Needed: 1,000,000 a year, two per drone, to close the rear arms from below. The left and right arm shells are mirror images. Origin: rotor axis crossing motor axis; x outward, z up, mm.
- Shell: rim at z -4.85, walls 1; pod radius 10.1, beam 11.4 wide, neck 9 wide round the hinge. Screws, 1.4, at (-12, ±7) in ears 4.2 across, (-40, 0) and (9.7, 0). A band on which a guard clips widens the pod's outer end to radius 12.2 up to 28° either side of x, and runs straight back into the pod at 51°; the cover closes it too. Round the end screw, wall and band are notched 5 wide, up to z -3.7.
- Hinge at x -75: a 3.85 bearing, 3.8 deep, starts at z -2.1 and takes 4 N sideways. The shelf round it reaches 20 from the hinge. A sprung bump with a 35° flank presses on the neck's lower edges.
- Motor: 8.5 across, x -10.1 to -30.1. A 0.75 rubber pad must press it upward. Air has to leave.
- A gear hub 4.2 across reaches z -5.7 on the rotor axis.
- Floor: the drone's front legs touch it 144.5 ahead, at z -13.5. Its belly, 68.5 ahead at z -9.5, must clear the floor by 1.5.

I keep the cover symmetrical about the arm's centreline, so one ABS moulding fits both shells. The plate is 1.15 mm thick. It runs at z -2 under the neck and drops to z -6 only from 21 mm out, beyond the shelf.

The lower pivot is part of it: 3.6 mm across, 3.7 mm long, and cored 1.6 mm to avoid a sink mark. Spigots inside pod and neck locate the cover in the shell, so the screws only clamp. The neck's lower edges are chamfered at 35° to meet the bump.

The plate's inside is at z -4.85. With the 0.75 mm pad on it, the motor squeezes the rubber by 0.15 mm. Two saddles flank the can, and two 2.4 mm holes let the air out.

Without a foot, the belly would clear the floor by less than 1 mm. A foot 3.5 mm high gives 1.9 mm, and its hollow makes room for the gear's hub.

The part in CadQuery (millimetres):

```python
"""Rear cover."""

import math
import cadquery as cq

WALL = 1.1  # spigots
THIN = 1.0  # walls of the arm shell, the foot and the screw recesses
COVER = 1.15  # the cover's plate
DRAFT = 1.0
BORE_DRAFT = 0.6
PLAY = 0.25  # moulded running fits, on the diameter
SMALL_CLEAR = 1.6
ARM_LENGTH = 75
ARM_HALF_W = 5.7
ARM_HALF_H = 6
ARM_RIM = COVER - ARM_HALF_H
NECK_R = 4.5
NECK_LOW = -2
STEP_INNER = 21.5
REAR_RAMP = (21, 25.5)
PIN_D = 3.6
PIN_BORE = 1.6
PIN_H = 3.7
POD_R = 10.1
POD_BLEND_R = 4
EAR_X = -12
EAR_Y = 7
EAR_D = 4.2
EARS = [(EAR_X, EAR_Y), (EAR_X, -EAR_Y)]
MID_SCREW = (-40, 0)
END_SCREW = (9.7, 0)
RECESS_D = 3
COVER_TOP = ARM_RIM + COVER  # top of the cover's screw pads and spigots
OUTLET_X, OUTLET_D = (-13.5, -24), 2.4  # the rotor's draught leaves here after it has cooled the motor
FOOT_D, FOOT_H = 6.8, 3.5  # under the rear pods
CLIP_R = 12.2
CLIP_BLEND_ANGLE = 64
CLIP_RIB_ANGLE = 28
SADDLE_X = (-16.5, -26.5)
MOTOR_D = 8.5
DETENT_SLOPE = 35
NECK_CHAMFER = 0.5


def tan(angle):
    return math.tan(math.radians(angle))


def polar(r, angle):
    return r * math.cos(math.radians(angle)), r * math.sin(math.radians(angle))


def rect(x0, y0, x1, y1):
    return [(x0, y0), (x1, y0), (x1, y1), (x0, y1)]


def level(z):
    return cq.Workplane("XY", origin=(0, 0, z))


def post(at, d, root, tip, draft=DRAFT):
    """A round boss or core pin, d across at the level root."""
    height = abs(tip - root)
    way = cq.Vector(0, 0, math.copysign(1, tip - root))
    return cq.Solid.makeCone(d / 2, d / 2 - height * tan(draft), height, cq.Vector(*at, root), way)


def turned(profile, at=(0, 0)):
    """A profile (r, z) revolved about an upright axis."""
    return cq.Workplane("XZ", origin=(*at, 0)).polyline(profile).close().revolve(360, (0, 0), (0, 1))


def peg(at, d, root, tip, lead=0.3):
    """A pin with a lead-in at its tip."""
    way = math.copysign(1, tip - root)
    return turned([(0, root), (d / 2, root), (d / 2, tip - way * lead), (d / 2 - lead, tip), (0, tip)], at)


def underside(ramp, lift):
    """The line (x, z) of an arm's underside, raised by lift."""
    start, end = (x - ARM_LENGTH + 0.4 * lift for x in ramp)
    return [(-130, NECK_LOW + lift), (start, NECK_LOW + lift), (end, lift - ARM_HALF_H), (60, lift - ARM_HALF_H)]


def pod_blend(side):
    """The fillet between the pod and one flank of the beam."""
    y = ARM_HALF_W + POD_BLEND_R
    x, reach = -math.sqrt((POD_R + POD_BLEND_R) ** 2 - y * y), (POD_R - 0.5) / (POD_R + POD_BLEND_R)
    corner = [(x, side * (ARM_HALF_W - 0.5)), (x, side * y), (x * reach, side * y * reach), (x * reach, side * (ARM_HALF_W - 0.5))]
    return (
        level(-ARM_HALF_H).polyline(corner).close().extrude(COVER)
        .cut(level(-ARM_HALF_H - 1).moveTo(x, side * y).circle(POD_BLEND_R + 0.1).extrude(COVER + 2))
    )


def arm_cover(ramp):
    # Pod, neck, beam, the band on which a guard clips, and the ears
    cover = (
        level(-ARM_HALF_H)
        .circle(POD_R).extrude(ARM_HALF_H)
        .pushPoints([(-ARM_LENGTH / 2, 0)]).slot2D(ARM_LENGTH + 2 * NECK_R, 2 * NECK_R).extrude(ARM_HALF_H)
        .polyline(rect(STEP_INNER - ARM_LENGTH, -ARM_HALF_W, 0, ARM_HALF_W)).close().extrude(ARM_HALF_H)
        .moveTo(*polar(CLIP_R, -CLIP_RIB_ANGLE))
        .threePointArc((CLIP_R, 0), polar(CLIP_R, CLIP_RIB_ANGLE))
        .lineTo(*polar(POD_R - 0.3, CLIP_BLEND_ANGLE))
        .lineTo(*polar(POD_R - 0.3, -CLIP_BLEND_ANGLE))
        .close().extrude(ARM_HALF_H)
        .pushPoints(EARS).circle(EAR_D / 2).extrude(ARM_HALF_H)
    )
    for side in (1, -1):
        cover = cover.union(pod_blend(side))
    sheet = underside(ramp, 0) + underside(ramp, COVER)[::-1]
    cover = cover.intersect(cq.Workplane("XZ").polyline(sheet).close().extrude(60, both=True))

    # The neck's edges slope like the detent's flank
    edge = [(NECK_R - NECK_CHAMFER, NECK_LOW), (NECK_R + NECK_CHAMFER, NECK_LOW), (NECK_R + NECK_CHAMFER, NECK_LOW + 2 * NECK_CHAMFER * tan(DETENT_SLOPE))]
    for side in (1, -1):
        cover = cover.cut(
            cq.Workplane("YZ", origin=(-ARM_LENGTH - NECK_R, 0, 0))
            .polyline([(side * y, z) for y, z in edge]).close().extrude(NECK_R + 12)
        )

    # Lower pivot, the spigots that pilot it in the shell, and the motor's saddles
    cover = cover.union(peg((-ARM_LENGTH, 0), PIN_D, NECK_LOW, NECK_LOW - PIN_H))
    cover = cover.cut(post((-ARM_LENGTH, 0), PIN_BORE, NECK_LOW + COVER, NECK_LOW - PIN_H + THIN))
    gap = level(-8).polyline(rect(-ARM_LENGTH + 1, -5, -6, 5)).close().extrude(10)
    for at, r, floor in (((-ARM_LENGTH, 0), NECK_R - THIN - 0.08, NECK_LOW + COVER), ((0, 0), POD_R - THIN - 0.08, ARM_RIM)):
        spigot = turned([(r - WALL, floor), (r, floor), (r, floor + COVER - 0.3), (r - 0.3, floor + COVER), (r - WALL, floor + COVER)], at)
        cover = cover.union(spigot.cut(gap))
    half = RECESS_D / 2 + 0.9
    end_tab = (
        level(ARM_RIM).polyline(rect(END_SCREW[0] - half, -half, CLIP_R + 1, half)).close().extrude(COVER)
        .intersect(level(ARM_RIM).circle(CLIP_R).extrude(COVER))
    )
    cover = cover.union(end_tab).union(cq.Workplane(obj=post(MID_SCREW, RECESS_D + 2 * THIN, ARM_RIM, COVER_TOP)))
    for x in SADDLE_X:
        saddle = cq.Workplane("XY", origin=(x, 0, ARM_RIM)).rect(1.2, 9).extrude(-2.3 - ARM_RIM, taper=BORE_DRAFT)
        motor = cq.Workplane("YZ", origin=(x - 1, 0, 0)).circle((MOTOR_D + PLAY) / 2).extrude(2)
        cover = cover.union(saddle.cut(motor))

    cover = cover.union(peg((0, 0), FOOT_D, -ARM_HALF_H, -ARM_HALF_H - FOOT_H, 0.6))
    cover = cover.cut(post((0, 0), FOOT_D - 2 * THIN, ARM_RIM, COVER - ARM_HALF_H - FOOT_H))
    for at in (MID_SCREW, END_SCREW):
        cover = cover.cut(post(at, RECESS_D, ARM_RIM, -ARM_HALF_H - 1, -DRAFT))
    screws = level(COVER_TOP).pushPoints([*EARS, MID_SCREW, END_SCREW]).circle(SMALL_CLEAR / 2).extrude(-2 * COVER)
    outlets = level(ARM_RIM).pushPoints([(x, 0) for x in OUTLET_X]).circle(OUTLET_D / 2).extrude(-COVER)
    return cover.cut(screws).cut(outlets)


result = arm_cover(REAR_RAMP)
```
